This part closes one end of a compressed-air valve and is the cylinder for its drive piston. Take the joint face as z = 0, on the valve's axis.

The piston is 24.7 mm in diameter and 9 mm long, with a 0.2 mm chamfer round the rim of its outer face. Its rubber lip seal is 25.6 mm across when free and is meant for a 25 mm bore. The piston moves 6 mm: shifted, its inner face is at z = 0; at rest, its outer face must sit on your part. Signal air must still reach the piston's rim there.

Air comes through a G1/8 fitting on the axis, at 3 to 10 bar, proof 15 bar. Throttle it so that the piston lands below 2 m/s at 10 bar.

The valve's body is 58 x 30 mm at the joint, with four M4 threads on 47 x 20 mm, 8.2 mm deep. Don't stand out beyond its outline, and keep under 35 mm long. Quantity: 20,000 a year.

A seal has to slide in this bore under 10 bar, so I want dense metal and parallel walls: 6061-T6 extrusion, sawn, milled from both ends and anodised.

The cylinder is 25 mm across and 15 mm deep, piston length plus stroke, so its floor is the rest stop. A 6 mm wide slot in the floor, 24.6 mm long, carries air to the rim: inside its chamfer the piston's face is 24.3 mm across, so the slot opens 0.15 mm beyond it at each end. The mouth opens to 26 mm at 30° to the axis, which gathers in the 25.6 mm lip.

The outline is 57.5 x 29.5 mm, so a cover shifted 0.25 mm in its screw holes stays inside the body's edges. The side wall is 2.25 mm: 1.5 x 12.5 / 2.25 = 8 MPa at proof pressure.

A 1.2 mm orifice joins port and cylinder; I estimate 1.6 m/s at landing, to be tested. Counterbores 14 mm deep leave 14 mm under the heads, so M4 x 20 screws reach 6 mm into the body.

The part in FreeCAD (millimetres):

```python
"""Pilot cover. The joint face is z = 0, and x points up in the valve."""

from math import radians, tan
import FreeCAD as App
import Part
from FreeCAD import Vector

EDGE_R = 1.5
STROKE = 6
SCREW_CLEAR = 4.5
LONG_SCREW = 20
ENGAGED = 6
COVER_W, COVER_H = 29.5, 57.5
PILOT_L, PILOT_SCREWS = 28, (47, 20)
PILOT_SEAT_D, PILOT_SEAT_MOUTH = 7.8, 8.6
PILOT_D = 9.728
PILOT_CORE = 8.8
PILOT_MOUTH = 10.5
PILOT_GRIP = LONG_SCREW - ENGAGED
PILOT_THREAD_DEPTH, PILOT_DEPTH = 9.5, 11
ORIFICE_D = 1.2  # throttles the pilot air, so that the piston lands at an estimated 1.6 m/s at 10 bar
CYLINDER_D, LEAD_IN, LEAD_ANGLE = 25, 0.5, 30
RELIEF_L, RELIEF_W, RELIEF_DEPTH = 24.6, 6, 0.5  # slot that leads air past the resting piston to its seal
PISTON_L = 9
CYLINDER_DEPTH = PISTON_L + STROKE


def hole(x, y, diameter, depth):
    return Part.makeCylinder(diameter / 2, depth, Vector(x, y, PILOT_L - depth))


def countersink(x, y, diameter):
    r = diameter / 2
    return Part.makeCone(0, r, r, Vector(x, y, PILOT_L - r))


lead_h = LEAD_IN / tan(radians(LEAD_ANGLE))
cylinder = Part.makeCylinder(CYLINDER_D / 2, CYLINDER_DEPTH)
lead_in = Part.makeCone(CYLINDER_D / 2 + LEAD_IN, CYLINDER_D / 2, lead_h)

r = RELIEF_W / 2
c = RELIEF_L / 2 - r
z = CYLINDER_DEPTH
relief_wire = Part.Wire([
    Part.LineSegment(Vector(-c, -r, z), Vector(c, -r, z)).toShape(),
    Part.Arc(Vector(c, -r, z), Vector(c + r, 0, z), Vector(c, r, z)).toShape(),
    Part.LineSegment(Vector(c, r, z), Vector(-c, r, z)).toShape(),
    Part.Arc(Vector(-c, r, z), Vector(-c - r, 0, z), Vector(-c, -r, z)).toShape(),
])
relief = Part.Face(relief_wire).extrude(Vector(0, 0, RELIEF_DEPTH))

cover = Part.makeBox(COVER_H, COVER_W, PILOT_L, Vector(-COVER_H / 2, -COVER_W / 2, 0))
upright = [e for e in cover.Edges if e.BoundBox.ZLength > PILOT_L / 2]
cover = cover.makeFillet(EDGE_R, upright)

cuts = [
    cylinder,
    lead_in,
    relief,
    hole(0, 0, PILOT_D, PILOT_THREAD_DEPTH),
    countersink(0, 0, PILOT_MOUTH),
    hole(0, 0, PILOT_CORE, PILOT_DEPTH),
    hole(0, 0, ORIFICE_D, PILOT_L),
]
for x in (-PILOT_SCREWS[0] / 2, PILOT_SCREWS[0] / 2):
    for y in (-PILOT_SCREWS[1] / 2, PILOT_SCREWS[1] / 2):
        cuts += [
            hole(x, y, PILOT_SEAT_D, PILOT_L - PILOT_GRIP),
            countersink(x, y, PILOT_SEAT_MOUTH),
            hole(x, y, SCREW_CLEAR, PILOT_L),
        ]
for tool in cuts:
    cover = cover.cut(tool)

result = cover.removeSplitter()
Part.show(result)
```
